- Innermost drive shaft in a robot's forearm: 20 N m at up to 3,830 rpm, both ways.
- Datum: front face of the driving hub; distances run forward.
- Hub bore: 15 mm involute spline, module 1, 13 teeth, 25°, open to 45 mm behind the datum. The shaft must slide out forward for service, yet not creep back into the hub.
- Three bushes, bore 15.2 and 20 long, start at 69, 439 and 799. They sit in a steel tube of 20 mm bore that turns separately; it is 30 mm outside, runs from 25 to 895 and is held only at its ends.
- A coupling sleeve with the same spline lies from 830 to 894.5 and needs a stop at 830. The next shaft begins at 863.
- Greased, closed space.
- Yearly need: 300.

The bushes set the diameter at 15 mm. Between their centres, 370 mm apart, such a steel shaft has its first critical speed near 13,000 rpm. But the tube that holds the bushes bends too: taken as hinged at its ends, tube and shaft together have theirs near 5,000 rpm. That is still about 30% above 3,830.

It is 893 mm long, of 42CrMo4 bar. The ends are turned, the splines hobbed and the running surface ground.

The rear spline is 36 mm long, of which 31 mm sit in the hub. A groove for a retaining ring lies 0.4 mm ahead of the hub, so the ring stops the shaft creeping back but lets it slide out forward. The groove is 1.1 mm wide, as DIN 471 asks: at 1.0 mm it would be no wider than the ring is thick, and the ring might not enter. The extra 0.1 mm lies toward the hub, so the shaft can creep back by 0.5 mm at most before the ring meets the hub.

The front spline is 22 mm long and ends 1 mm short of the next shaft. Behind it a 10 mm neck lets the hob run out. The full diameter beyond that neck forms the sleeve's stop.

The necks are the weakest sections: at 10.4 mm, 20 N m gives 91 MPa in shear, which this steel carries easily.

The model, in CadQuery:

```python
"""A6 shaft: the innermost drive shaft. z runs forward; the datum, the driving hub's front face, lies at z = -129."""

import math
import cadquery as cq

SHAFT = dict(d=15, start=-160, end=733, splines=(36, 22))
HUB_END = -129
END_FLOAT = 0.5
SPLINE_PRESSURE = 25
SPLINE_BACKLASH = 0.05
RUN_OUT = 10
CIRCLIP = (14.3, 1)  # DIN 471: groove, thickness
GROOVE_PLAY = 0.1  # by which the groove is wider than its ring (DIN 471); it lies toward the hub


def polar(radius, angle):
    return radius * math.cos(math.radians(angle)), radius * math.sin(math.radians(angle))


def gap_angle(radius, teeth, module, backlash, pressure):
    """Half the angle of the gap between two involute teeth, at a radius."""
    pitch_radius, pressure = module * teeth / 2, math.radians(pressure)
    roll = math.acos(min(pitch_radius * math.cos(pressure) / radius, 1))
    return math.degrees((math.pi * module / 2 + backlash) / (2 * pitch_radius) + math.tan(roll) - roll - math.tan(pressure) + pressure)


def tooth_gap(teeth, module, backlash, pressure, start, end):
    flank = [polar(r, gap_angle(r, teeth, module, backlash, pressure)) for r in (module * (teeth / 2 + step) for step in (-1.25, -0.7, -0.2, 0.5, 1.1))]
    other = [(u, -v) for u, v in flank]
    return (
        cq.Workplane("XY", origin=(0, 0, start))
        .moveTo(*flank[0])
        .threePointArc(flank[1], flank[2])
        .threePointArc(flank[3], flank[4])
        .lineTo(flank[4][0] + module, 0)
        .lineTo(*other[4])
        .threePointArc(other[3], other[2])
        .threePointArc(other[1], other[0])
        .close()
        .extrude(end - start)
    )


def spline_gaps(diameter, start, end):
    teeth = diameter - 2
    gap = tooth_gap(teeth, 1, SPLINE_BACKLASH, SPLINE_PRESSURE, start, end).val()
    return cq.Workplane("XY").polarArray(0, 180 / teeth, 360, teeth).eachpoint(lambda loc: gap.moved(loc))


d, start, end = SHAFT["d"], SHAFT["start"], SHAFT["end"]
r = d / 2
splines = [(start, start + SHAFT["splines"][0]), (end - SHAFT["splines"][1], end)]
clip_at = HUB_END + END_FLOAT

# Diameter, from and to: the circlip's groove, and the necks in which the hob runs out
grooves = [
    (CIRCLIP[0], clip_at - GROOVE_PLAY, clip_at + CIRCLIP[1]),
    (d - 4.6, splines[0][1], splines[0][1] + RUN_OUT),
    (d - 4.6, splines[1][0] - RUN_OUT, splines[1][0]),
]

# The profile lies on the -x side, where both splines have a gap
profile = [(0, start), (-(r - 1.5), start), (-r, start + 1.5)]
for groove, low, high in grooves:
    profile += [(-r, low), (-groove / 2, low), (-groove / 2, high), (-r, high)]
profile += [(-r, end - 1), (-(r - 0.5), end), (0, end)]

part = cq.Workplane("XZ").polyline(profile).close().revolve(360, (0, 0, 0), (0, 1, 0))
for span in splines:
    part = part.cut(spline_gaps(d, *span))

result = part
```
